In our mass spectrometer an octopole guides ions between eight gold-plated steel rods, 1.5 mm across and 84 mm long. They are evenly spaced, with their centres 3 mm from the ion axis, and neighbouring rods carry opposite phases of radio frequency. Design the piece that joins four alternate rods electrically and holds them.

One such piece sits on each face of a 6 mm thick ceramic support, a ring of 12 mm bore and 27.9 mm outside. The two are turned 45 degrees to each other. A spacer of 22 mm bore must also rest on the support's face, and an electrode at another voltage lies 4 mm from that face. At one support a fine supply wire joins each piece.

A rod weighs 1.2 g, and a fixture sets the rods' places during assembly. The octopole works in high vacuum. We need 2,000 pieces a year, four per instrument.

Four rods must be joined while the other four pass untouched. The disc is therefore a flat ring with four inward fingers, laser-cut from 1.2 mm stainless 316 sheet.

- **Fingers:** each is 1.4 mm wide and ends in a hollow of 0.77 mm radius, which leaves 0.02 mm round the rod for solder. The hollow holds only the rod's outer side, so no metal enters the ions' space. The nearest rod of the other phase is 1.1 mm from the finger.
- **Outside, 20 mm:** this clears the spacer's bore by 1 mm all round, so the spacer bears on the ceramic and not on the disc.
- **Bore, 12 mm:** it matches the support. The whole 4 mm width of the ring can be bonded to the ceramic with epoxy, and it has room for the supply wire's weld.
- **Thickness:** 1.2 mm leaves 2.8 mm to the electrode.

Stainless steel takes solder badly, so the disc is gold plated.

The model, in OpenSCAD:

```openscad
// Octopole disc.

$fn = 96;

DISC_T = 1.2;
DISC_D = 20;
OCTO_D = 1.5;
OCTO_R = 3;
outside = DISC_D;
inside = 12;
fingers = 4;
finger_w = 1.4;
rod_r = OCTO_R;
rod_d = OCTO_D;

module ring() {
    difference() {
        circle(d = outside);
        circle(d = inside);
    }
}

module finger() {
    translate([rod_r, -finger_w / 2])
        square([inside / 2 + 1 - rod_r, finger_w]);
}

linear_extrude(height = DISC_T)
    difference() {
        union() {
            ring();
            for (i = [0 : fingers - 1])
                rotate(i * 360 / fingers)
                    finger();
        }
        for (i = [0 : fingers - 1])
            rotate(i * 360 / fingers)
                translate([rod_r, 0])
                    circle(r = rod_d / 2 + 0.02);
    }
```
